- Gives the end stop of an aluminium rail something solid to screw into. It slides into a hollow chamber from the rail's open end, and there is no reaching in afterwards.
- Chamber: 25.4 mm wide at the narrower of two, 30.5 high, with a roof 6 thick.
- The stop's plate, 12.7 thick, lies on the roof. Its M8 x 30 screws come down 19.1 and 49.1 from the rail's end, through 9 mm holes.
- The stop has four screws, two in each of two chambers. A robot hitting the buffer pushes it outward with 7.5 kN, 43.5 above the roof.
- The bar must not stand out of the rail.
- Eight a robot, 2,400 a year. Dry, -10 to 40 °C.

Threads in the roof itself would have under five turns in soft aluminium. The blow also tips the stop about the rail's end: 7,500 x 43.5 = 326 N m. The inner screws then pull with 326,000 x 49.1 / (2 x (49.1² + 19.1²)) = 2.9 kN each, which belongs in steel.

So a piece of S235 flat bar, 19.05 x 12.7 mm, is sawn to 66 mm, tapped twice and zinc plated. At 2,400 a year that is a saw stop and a drill jig, with no shape to mill.

Both threads sit in one bar, 30 mm apart, so the first screw holds the bar while the second finds its hole, and neither can spin it.

An M8 x 30 passes plate and roof and enters the bar by 11.3 mm, within its 12.7. The width leaves 3 mm to each side in the narrower chamber, so the bar can be nudged into line. Its outer end stops 1 mm inside the rail.

A loose bar lies on the chamber's floor, 30.5 - 12.7 = 17.8 mm below the roof, and the screws' tips end 6.5 mm short of it. So it goes in on a strip of wood 17 mm high and 20 wide, long enough to stand out of the rail. The strip holds the bar within 1 mm of the roof, and is drawn out once both screws have caught.

CAD program (CadQuery, mm):

```python
"""Nut bar. One slides into each chamber at the rail's end, and takes the end stop's screws.

x counts outward from the face of the stop's buffer, so the rail's end is at x = 207.1; z = 0 lies against the roof, and z points down."""

import cadquery as cq

STOP_SCREW_XS = (158, 188)
NUT_BAR = (66, 19.05, 12.7)

length, wide, high = NUT_BAR
middle = (STOP_SCREW_XS[0] + STOP_SCREW_XS[-1]) / 2

# A tapped hole has its thread's major diameter.
result = (
    cq.Workplane("XY")
    .center(middle, 0)
    .rect(length, wide)
    .extrude(high)
    .pushPoints([(x - middle, 0) for x in STOP_SCREW_XS])
    .circle(8 / 2)
    .cutThruAll()
)
```
